An arm's forearm turns on an upright hub, 60 mm in diameter and 91 mm high. Its swing must end 130° either side of straight, on two polyurethane buffers of 32 mm diameter. They stand 50 mm from the hub's axis, 23.9° to each side of the forward line, and reach 17 mm above the hub's lower end. The piece wanted here rides on the hub, opposite the forearm, and strikes them. With the arm straight it faces an upright wall 80 mm from the axis. A tool swung into the stop at 45° a second gives a blow of roughly 10 kN. 60 a year.

At 130° of swing the dog's middle lies 26.1° from the buffer. At 50 mm radius that is a distance of 22 mm: 16 mm of buffer and 6 mm of dog. So the plate is 12 mm thick. It is laser-cut from S235 and welded upright to the hub.

The buffers need only the bottom 17 mm, but the root has to take the blow. The dog meets the buffer 45 mm from the axis, so 10 kN acts 15 mm out from the hub: 150 N m, across the thin way of the plate. I therefore carry the plate 85 mm up the hub, which gives a long seam on both sides. The full height doesn't share the blow, though: it comes in over the bottom 17 mm and, spreading at 45°, reaches the root over about 32 mm. That makes about 195 MPa there. S235 yields at 235 MPa, so a blow of 12 kN would start to bend the dog. As 10 kN is only a rough figure, the plate must be cut from S355 instead, which holds to about 18 kN.

It reaches 75 mm from the axis, past the buffers' outer edge and about 5 mm short of the wall. Its lower outer corner is sloped off, back to 61 mm.

The model, in build123d:

```python
"""Stop dog, drawn lying flat: x runs from the hub's axis toward the forearm, y is the height, and the hub's lower end is at y = -2."""

from build123d import *

FOREARM_Z = 55
ARM_H = 60
KNUCKLE_T = 12
LOWER_PLATE_Z = -17
SWIVEL_D = 60
SHIELD_PROUD = 3
HUB_Z = LOWER_PLATE_Z + KNUCKLE_T + SHIELD_PROUD
DOG_T = 12
DOG_L = 75


def outline(*corners, plane=Plane.XY):
    """A sketch through corners (x, y) or (x, y, radius)."""
    with BuildSketch(plane) as sketch:
        area = sum(a[0] * b[1] - b[0] * a[1] for a, b in zip(corners, corners[1:] + corners[:1]))
        Polygon(*[c[:2] for c in corners][::1 if area > 0 else -1], align=None)
        for x, y, radius in (c for c in corners if len(c) > 2):
            fillet(sketch.vertices().sort_by_distance((x, y, 0))[0], radius)
    return sketch.sketch


with BuildPart() as dog:
    extrude(outline((-SWIVEL_D / 2, HUB_Z), (-DOG_L + 14, HUB_Z, 4), (-DOG_L, FOREARM_Z - ARM_H / 2), (-DOG_L, FOREARM_Z + ARM_H / 2 - 2, 10), (-SWIVEL_D / 2, FOREARM_Z + ARM_H / 2 - 2)), DOG_T)

result = dog.part
```
